A touch screen of about 5 kg tilts between two upright lugs and stays where it is put. We need the pivot on each side of its case: 120 a year.

Start from the outside of the case's side wall and measure outward.

- The wall is DC01 steel sheet, 2 thick, with a 16.2 hole. Inside the case there is 27 mm of room behind it.
- A nylon friction washer, 1 thick with a 16.3 hole, lies against the wall.
- The lug runs from 1 to 16 and has a 16 mm reamed bore, in which the pivot turns.
- A hand knob with an M8 × 16 stud bears on the lug's outer face. Tightening it must squeeze the lug and washer against the case.

Operators lean on the screen; allow 100 N.

The knob must pull the case outward, so the pivot is a threaded bush with a flange inside the wall. It is turned from S235, which welds readily to the steel case, and gets its coating after welding. Mask the journal and the thread for this: a coat only 0.03 thick would take up all of the journal's 0.06 play in the lug. Leave the bare journal dry: grease would creep onto the friction washer, and the screen would no longer stay where it is put. Indoors the bare steel may tarnish a little, which does no harm.

The flange is 26 across and 5 thick. It spreads the knob's pull over the sheet round the 16.2 hole.

The journal is 15.94 in diameter, a running fit in the lug's 16 bore. It ends at 15, 1 short of the lug's outer face. This matters: if it reached the face, the knob would tighten on the pivot itself and the washer would never be squeezed.

The M8 thread runs right through, so it can be drilled and tapped in one pass from the bar's end. The knob's stud engages over 15 mm. A 0.5 chamfer leads the journal into the lug.

CAD program (CadQuery, mm):

```python
"""Pivot boss."""

import cadquery as cq

SHEET = 2  # thickness of the case's side wall
LUG_T = 15
JOURNAL = 16

# corners (diameter, z)
BOSS_OUT = [(26, -SHEET - 5), (26, -SHEET), (JOURNAL - 0.06, -SHEET), (JOURNAL - 0.06, LUG_T - 0.5), (JOURNAL - 1.06, LUG_T)]

profile = [(8, -SHEET - 5), *BOSS_OUT, (8, LUG_T)]  # M8 through

result = (
    cq.Workplane("XZ")
    .polyline([(d / 2, z) for d, z in profile])
    .close()
    .revolve(360, (0, 0), (0, 1))
)
```
